On the robot's vertical drive, a pulley and two idlers stand out from a plate like three fingers, and the belt pulls the pulley and the idlers toward each other. Tie their free ends together.

Datum: pulley axis, on a plane 2 mm beyond the wheels' ends. The pulley ends in a 6202 bearing, 35 mm outside and 11 mm wide, which starts on that plane. The bearing has to float along its axis, but must not walk out. The idler pins are 15 mm in diameter, at x = 124.5, y = ±51.35, and end 11.5 mm beyond the plane with M8 threads for a screw and a 24 mm washer. On each pin a shim ring, 21 mm outside, stands still between the idler's inner bearing ring and the plane, and the bridge is clamped against it. The pulley's bearing pushes with about 1.45 kN toward the idlers, and each pin pushes back with about half that, and as much again outward along y. A cover leaves 60 mm above the plane. A screw in the pulley's end must stay reachable. 300 a year.

The three forces nearly cancel, so a flat triangle can close them within itself. I cut the outline and a central window by laser from 15 mm aluminium. The window leaves two legs about 19 mm wide. At 12 mm thickness, half of 1.45 kN gives only some 3 MPa in each, so stiffness is ample.

The pins end at 11.5 mm, so the plate is milled to 12 mm there. The washers then clamp the bridge and not the pin ends.

Round the bearing the full 15 mm stays. Its seat is bored 35 mm and 11.3 mm deep from the inner side, leaving a lip with a 31 mm opening. The outer ring can slide, but stops at the lip after 0.3 mm. The opening also lets a key reach the pulley's end screw.

Seat and both 15 mm pin holes are finished in one set-up, because their spacing decides whether the bridge slips over all three ends. The fits are masked when it is anodised.

The model, in CadQuery:

```python
"""Drive bridge. Ties the outer ends of both idler pins to the pulley's outboard bearing, whose outer ring is free to slide in it as far as a lip."""

import cadquery as cq

LEAD_IN = 0.5
BEARING_FLOAT = 0.3
PULLEY_R = 24.85
BELT_T = 1.5
Y_REACH = 151  # from the pulley's axis to the belt's straight run
IDLER_R = 25
IDLER_Y = PULLEY_R + BELT_T + IDLER_R
IDLER_BEARING = (15, 35, 11)
BRIDGE_T = 12
BRIDGE_LIP = (3, 31)


def idlers(reach):
    """Where the two idlers of a belt drive stand."""
    return [(reach - BELT_T - IDLER_R, s * IDLER_Y) for s in (-1, 1)]


reach = Y_REACH

seat, ear, (x, y), (lip, mouth) = IDLER_BEARING[1] / 2, 14, idlers(reach)[1], BRIDGE_LIP
hub = seat + 9

window = (
    cq.Workplane("XY")
    .polyline([(hub + 3, -16), (x - ear, 10 - y), (x - ear, y - 10), (hub + 3, 16)])
    .close()
    .extrude(BRIDGE_T + lip)
    .edges("|Z").edges("<X").fillet(6)
    .edges("|Z").edges(">X").fillet(8)
)
step = (
    cq.Workplane("XY")
    .box(x + ear - (hub + 9), 4 * y, lip, centered=(False, True, False))
    .translate((hub + 9, 0, BRIDGE_T))
)

bridge = (
    cq.Workplane("XY")
    .polyline([(-hub, -hub + 6), (x + ear, -y - ear - 4), (x + ear, y + ear + 4), (-hub, hub - 6)])
    .close()
    .extrude(BRIDGE_T + lip)
    .edges("|Z").edges("<X").fillet(20)
    .edges("|Z").edges(">X").fillet(ear)
    .cut(window)
    .cut(step)
)
bridge = (
    bridge.faces("<Z").workplane(origin=(0, 0, 0))
    .cboreHole(mouth, 2 * seat, IDLER_BEARING[2] + BEARING_FLOAT)
    .faces("<Z").edges(cq.selectors.NearestToPointSelector((0, 0, 0))).chamfer(LEAD_IN)
    .faces(">Z").workplane(origin=(0, 0, 0))
    .pushPoints(idlers(reach))
    .hole(IDLER_BEARING[0])
)

result = bridge
```
